- Closes the fore end of a toy motor's round case and keeps the motor from backing out.
- Datum: the case's mouth, on the motor axis; z aft into the case, mm.
- Case: bore 25.4, outside about 28.6. Flats 9 wide lie 14.5 above and below the axis and end at z 13.5 in steps 0.9 deep. A slot 2.2 wide and 2.2 deep cuts the bottom of the rim.
- Motor back at z 0.8; its 2 mm spindle stands out to z 0.4 in the centre.
- Leads pass a notch 5.4 wide in the rim, 44° above horizontal on the left.
- The case tilts up to 60°, aft end down, about an axis 2 below and 6.3 aft of the datum, 19.5 above a deck.
- Goes on by hand, one way round only, and comes off again.
- 30,000 a year; splashes and sun.

Two clips hooked over the case's aft end need no screw and come off by hand. They are 9 mm wide and 1.4 mm thick. Each bends about 0.7 mm to pass the flat. The upper one does so over 13.6 mm, a strain of 1.5 x 1.4 x 0.7 / 13.6² = 0.8%. The key stiffens the first 2 mm of the lower one, which leaves it 11.6 mm and a strain of 1.5 x 1.4 x 0.7 / 11.6² = 1.1%. ABS stands both many times.

I mould the lid on its side. The hooks then lie in the direction of the parting, and the mould needs no slides.

The plate is 1.5 mm thick. Two ribs inside it, 5.5 mm above and below the axis, centre the lid in the bore and stop 0.1 mm short of the motor's back, clear of the spindle's tail. The upper left is cut away for the leads. A 2 mm key under the lower clip enters the rim's slot, so the lid cannot go on upside down. The clips' aft corners pass the deck with almost 3 mm to spare.

The part in FreeCAD (millimetres):

```python
"""Case lid. The case's fore face, with two clips that hook over its aft end. Its origin lies in the case's mouth; z runs aft, -y is up and +x is left. It is drafted along x."""

import FreeCAD as App
import Part
from FreeCAD import Vector
from math import atan2, cos, degrees, pi, radians, sin, tan

DRAFT, FINE_DRAFT = 1, 0.5
EDGE_R = 0.4
LEAD_IN = 0.3
PLAY = 0.2  # on the ribs' diameter in the bore; also rounds the clips' inner roots
END_PLAY = 0.1
NOOK_R = 1
CASE_D, CASE_FORE, CASE_AFT = 28.8, -7.8, 8.2  # over the lid
CASE_FLOOR = 1.4  # at the aft end
CASE_BORE = 25.4
LID_T = 1.5
CASE_MOUTH = CASE_FORE + LID_T
CLIP_W, CLIP_TOP, CLIP_T, CLIP_END = 9, 16.1, 1.4, 8.9  # the lid's two clips
CLIP_BEND_R = 1.2
HOOK, HOOK_L = 0.9, 1.6
CLIP_CATCH = CLIP_END - HOOK_L
NOTCH_ANGLE = -44
NOTCH_W = 5.4
SPIGOT_Y, SPIGOT_W = 5.5, 1.3
LID_KEY_W, LID_KEY_L = 2, 2
CAN_L = 12.3
MOTOR_Z = CASE_AFT - CASE_FLOOR


def polar(r, angle, centre=(0, 0)):
    return centre[0] + r * cos(radians(angle)), centre[1] + r * sin(radians(angle))


rim = CASE_D / 2 + CASE_MOUTH * tan(radians(DRAFT))
under, catch, tip = CLIP_TOP - CLIP_T, CLIP_CATCH - CASE_MOUTH, CLIP_END - CASE_MOUTH
spigot, pilot = MOTOR_Z - CAN_L - END_PLAY - CASE_MOUTH, (CASE_BORE - PLAY) / 2
spread = degrees(NOTCH_W / CASE_D)
corner = polar(rim, NOTCH_ANGLE - spread)[0], polar(rim, NOTCH_ANGLE + spread)[1]


def rib_section(x, y):
    inset = abs(x) * tan(radians(FINE_DRAFT))
    y0, y1 = y - SPIGOT_W / 2 + inset, y + SPIGOT_W / 2 - inset
    z0, z1 = spigot - LID_T + inset, spigot - inset
    return Part.makePolygon([Vector(x, y0, z0), Vector(x, y1, z0), Vector(x, y1, z1), Vector(x, y0, z1), Vector(x, y0, z0)])


def side(x):
    """The lid's profile at x, drawn in by the draft."""
    inset = abs(x) * tan(radians(FINE_DRAFT))
    slope = atan2(HOOK, tip - catch - LEAD_IN)
    bend = CLIP_TOP - CLIP_BEND_R, CLIP_BEND_R - LID_T
    edge = CLIP_TOP - EDGE_R, tip - EDGE_R
    root = under - PLAY, PLAY
    # each corner is one point, or three points of an arc
    half = [
        [polar(CLIP_BEND_R - inset, a, bend) for a in (-90, -45, 0)],
        [polar(EDGE_R - inset, a, edge) for a in (0, 45, 90)],
        [(under + inset * tan((pi / 2 - slope) / 2), tip - inset)],
        [(under - HOOK + inset, catch + LEAD_IN - inset * tan(slope / 2))],
        [(under - HOOK + inset, catch + inset)],
        [(under + inset, catch + inset)],
        [polar(PLAY + inset, a, root) for a in (0, -45, -90)],
    ]
    corners = half + [[(-y, z) for y, z in reversed(c)] for c in reversed(half)]
    corners = [[Vector(x, y, z) for y, z in c] for c in corners]
    edges = []
    for last, c in zip(corners[-1:] + corners[:-1], corners):
        edges.append(Part.LineSegment(last[-1], c[0]).toShape())
        if len(c) == 3:
            edges.append(Part.Arc(*c).toShape())
    return Part.Wire(edges)


# ribs: they centre it in the bore and back the motor
bars = [Part.makeLoft([rib_section(x, y) for x in (-pilot, 0, pilot)], True, True) for y in (SPIGOT_Y, -SPIGOT_Y)]
rib_l = CASE_D / 2 - SPIGOT_Y
for y in (SPIGOT_Y, -CASE_D / 2):
    bars.append(Part.makeBox(SPIGOT_W, rib_l, LID_T, Vector(-SPIGOT_W / 2, y, spigot - LID_T)))
ribs = bars[0].multiFuse(bars[1:]).removeSplitter()
ribs = ribs.common(Part.makeCylinder(pilot, 2 * LID_T, Vector(0, 0, -LID_T)))

lid = Part.makeLoft([side(x) for x in (-CASE_D / 2, 0, CASE_D / 2)], True, True)
outline = Part.makeCylinder(rim, 4 * tip, Vector(0, 0, -2 * tip))
outline = outline.fuse(Part.makeBox(CLIP_W, 2 * CASE_D, 4 * tip, Vector(-CLIP_W / 2, -CASE_D, -2 * tip))).removeSplitter()
lid = lid.common(outline)

# the leads' notch
notch = Part.makeBox(CASE_D, CASE_D, 4 * LID_T, Vector(corner[0], corner[1] - CASE_D, -2 * LID_T))
notch = notch.makeFillet(NOOK_R, [e for e in notch.Edges if e.BoundBox.ZLength > LID_T])
lid = lid.cut(notch)

# a key under the lower clip lets it on one way only
key = Part.makeBox(
    LID_KEY_W,
    under + CLIP_T / 2 - CASE_BORE / 2 + PLAY,
    LID_KEY_L + LID_T / 2,
    Vector(-LID_KEY_W / 2, CASE_BORE / 2 - PLAY, -LID_T / 2),
)

result = lid.multiFuse([ribs, key]).removeSplitter()
Part.show(result)
```
